- Lets a technician connect a test set to a closed electronics housing. Six contacts.
- Datum: the inner face of the housing's wall, on the axis of the hole; outward is positive.
- Wall: 3 mm thick, hole 27.5 mm.
- Four M2.5 × 6 screws come from outside, on a 24 mm square round the hole. Nobody can hold nuts behind the wall.
- The socket goes in from inside, before the circuit boards.
- Room: 60 mm outside the wall; 15 mm behind its inner face.
- It stays open when not in use, so a flat metal part laid against it must not bridge the contacts.
- Bench use, a few times a year.
- Two per satellite, four a year.

At four a year I buy this as a catalogue circular connector with an aluminium shell, and the mounting decides which one.

A flange behind the wall suits the order of assembly. It is 30 mm square and 3 mm thick, with tapped M2.5 holes on the 24 mm square, so no nuts are needed. A 6 mm screw passes the 3 mm wall and fills the 3 mm flange. Pulling on a cable also draws the flange against the wall, and the screws don't carry it.

The shell is 27 mm across where it passes the 27.5 mm hole. It narrows to 24.5 and then 21 mm, and ends 50 mm from the wall's inner face, inside the room given. The tail behind reaches 12 mm in.

Six pins stand on a 9 mm circle at the bottom of a bore 16 mm wide and 6 mm deep. They are 4 mm long, so they end 2 mm below the rim, where a flat part can't bridge them.

A keyway in the bore lets the plug in at one angle only. The pins stand 60 degrees apart, so a plain round bore would take a plug at six angles, and five of them would put the test set on the wrong contacts. The keyway is 2 mm wide and 1 mm deep in the 2.5 mm wall, from the rim to the bottom, and leaves 1.4 mm of metal at its corners. I order the type whose plug has a key that reaches its front end. The key then has to find the keyway at the rim, 2 mm before the pins meet.

The part in build123d (millimetres):

```python
"""Test socket. Its flange lies behind the wall, whose inner face is z = 0."""

from build123d import *

TEST_PITCH = 24
TEST_FLANGE = 30
TEST_TAIL = 12
TEST_KEYWAY = (2, 1)  # width, and depth in the bore's wall; the plug goes in at one angle only
UP = (Align.CENTER, Align.CENTER, Align.MIN)


def turned(steps):
    """The section of a turned body from its steps, each (diameter, from z, to z)."""
    with BuildSketch(Plane.XZ) as section:
        for d, low, high in steps:
            with Locations((0, low)):
                Rectangle(d / 2, high - low, align=Align.MIN)
    return section.sketch


with BuildPart() as socket:
    with BuildSketch():
        RectangleRounded(TEST_FLANGE, TEST_FLANGE, 3)
        with GridLocations(TEST_PITCH, TEST_PITCH, 2, 2):
            Circle(2.5 / 2, mode=Mode.SUBTRACT)
    extrude(amount=-3)
    revolve(turned([(18, -TEST_TAIL, -3), (27, 0, 11), (24.5, 11, 36), (21, 36, 50)]), Axis.Z)
    revolve(turned([(16, 44, 50)]), Axis.Z, mode=Mode.SUBTRACT)
    with Locations((0, 0, 44)):  # keyway, cut before the pins are set
        Box(16 / 2 + TEST_KEYWAY[1], TEST_KEYWAY[0], 6, align=(Align.MIN, Align.CENTER, Align.MIN), mode=Mode.SUBTRACT)
    with Locations((0, 0, 44)):
        with PolarLocations(4.5, 6):
            Cylinder(0.6, 4, align=UP)

result = socket.part
```
